Cardboard dust must stay out of an elbow pivot on a palletizing robot. A cover is wanted for the open end of the pivot's hub.

- The hub's machined face is the datum. It is 85 mm across, with a 47 mm bearing bore in the middle and six M4 threads on a 65 mm circle.
- An end washer, 31 mm across, stands 6 mm out of the bore. It turns relative to the hub and must never touch the cover.
- The cover carries no bearing load. It should survive a knock from a carton, and nothing on it should catch a sleeve or the hose nearby.
- Fitters remove it to reach the bearings' end screw, so it must come off with a hexagon key.
- Quantity: 300 a year.

A cover this simple and round is quickest on a lathe. I turn it from 6061-T6 and paint it; at 300 a year a mould wouldn't pay.

It is 80 mm across, so it stays inside the hub's 85 mm face. A recess of 47 mm, matching the bearing bore, is 7 mm deep and clears the turning washer by 1 mm. The floor over it is 3 mm thick, for a total of 10 mm.

The rim between recess and edge is 16.5 mm wide. It seats flat on the hub and holds six M4 screws on the 65 mm circle. Their heads sink 4 mm into counterbores, flush with the face, so nothing catches. Beside each 8 mm counterbore remain 5 mm toward the recess and 3.5 mm toward the edge.

CAD program (build123d, mm):

```python
"""Elbow cap. It seats on the hub's face at z = 92, and its closed side looks up."""

import math
from build123d import *

LEAD_IN = 0.5
SEAL_SLOPE = 20  # of every lead-in that a seal's lip, its rim or an O-ring passes, DIN 3760 and 3771
PLATE_FACE = 92
BEARING_D = 47
CAP_D = 80
CAP_RECESS = 7
CAP_PCD = 65
ELBOW_CAP_T = CAP_RECESS + 3
THREAD = {3: (0.5, 2.5, 3.4, 6.5, 5.5, 2.5), 4: (0.7, 3.3, 4.5, 8, 7, 3), 5: (0.8, 4.2, 5.5, 10, 8.5, 4), 6: (1, 5, 6.6, 11, 10, 5), 8: (1.25, 6.8, 9, 15, 13, 6), 10: (1.5, 8.5, 11, 18, 16, 8), 12: (1.75, 10.2, 13.5, 20, 18, 10)}
SINKS = (Align.CENTER, Align.CENTER, Align.MAX)
FLIP = Rot(180, 0, 0)


def polar(r, angle, about=(0, 0)):
    return about[0] + r * math.cos(math.radians(angle)), about[1] + r * math.sin(math.radians(angle))


def circle_of(pcd, count, start=0, about=(0, 0)):
    return [polar(pcd / 2, start + 360 * k / count, about) for k in range(count)]


def on(points, z, frame=Location(), under=False):
    """Places on a face at height z that looks up, or down."""
    return [frame * Pos(x, y, z) * (FLIP if under else Location()) for x, y, *_ in points]


def bore(places, d, depth, lead_in=0.0):
    """A flat-bottomed hole under each place."""
    with Locations(*places):
        Cylinder(d / 2, depth, align=SINKS, mode=Mode.SUBTRACT)
        if lead_in:
            Cone(d / 2, d / 2 + lead_in, lead_in, align=SINKS, mode=Mode.SUBTRACT)


def clear(places, d, depth, sunk=0.0):
    """A clearance hole for a screw, counterbored by sunk."""
    bore(places, THREAD[d][2], depth)
    if sunk:
        bore(places, THREAD[d][3], sunk)


def outline(corners, z=0.0):
    """A polygon through corners (x, y, radius), anticlockwise."""
    spots, runs = [Vector(x, y, z) for x, y, _ in corners], []
    for k, p in enumerate(spots):
        a, b, r = (spots[k - 1] - p).normalized(), (spots[(k + 1) % len(spots)] - p).normalized(), corners[k][2]
        half = math.acos(a.dot(b)) / 2
        runs.append((p + a * (r / math.tan(half)), p + (a + b).normalized() * (r / math.sin(half) - r), p + b * (r / math.tan(half))))
    arcs = [Edge.make_three_point_arc(*run) for run, corner in zip(runs, corners) if corner[2]]
    return Face(Wire(arcs + [Edge.make_line(a[2], b[0]) for a, b in zip(runs, runs[1:] + runs[:1])]))


def revolved(corners):
    """A solid of revolution about Z from corners (r, z) or (r, z, fillet)."""
    return Solid.revolve(Plane.XZ.location * outline([(*c, 0)[:3] for c in corners]), 360, Axis.Z)


def flank(steps, outside=True):
    """Corners (r, z) of turned steps (diameter, from, to), with every outer edge chamfered. A fourth item gives the length of a seal's lead-in at each end."""
    sign, corners = 1 if outside else -1, []
    for k, (d, z0, z1, *noses) in enumerate(steps):
        for z, other, inward, nose in zip((z0, z1), (k - 1, k + 1), (1, -1), noses[0] if noses else (0, 0)):
            if 0 <= other < len(steps) and sign * (d - steps[other][0]) < 4 * LEAD_IN:
                corners.append((d / 2, z))
            else:
                rise, run = (nose * math.tan(math.radians(SEAL_SLOPE)), nose) if nose else (LEAD_IN, LEAD_IN)
                corners += [(d / 2 - sign * rise, z), (d / 2, z + inward * run)][::inward]
    return corners


def turned(outside, inside=()):
    """A turned body from its steps outside and inside; a bore that is shorter than the body is blind."""
    z0, z1 = outside[0][1], outside[-1][2]
    inner = flank(inside, False) if inside else []
    if not inside or inside[0][1] > z0:
        inner = [(0, z0)] + ([(0, inside[0][1]), (inside[0][0] / 2, inside[0][1])] + inner[2:] if inside else [])
    if not inside or inside[-1][2] < z1:
        inner = (inner[:-2] + [(inside[-1][0] / 2, inside[-1][2]), (0, inside[-1][2])] if inside else inner) + [(0, z1)]
    return revolved(flank(outside) + inner[::-1])


ELBOW_CAP = [(CAP_D, PLATE_FACE, PLATE_FACE + ELBOW_CAP_T)], [(BEARING_D, PLATE_FACE, PLATE_FACE + CAP_RECESS)]

with BuildPart() as cap:
    add(turned(*ELBOW_CAP))
    clear(on(circle_of(CAP_PCD, 6, 30), PLATE_FACE + ELBOW_CAP_T), 4, ELBOW_CAP_T, 4)

result = cap.part
```
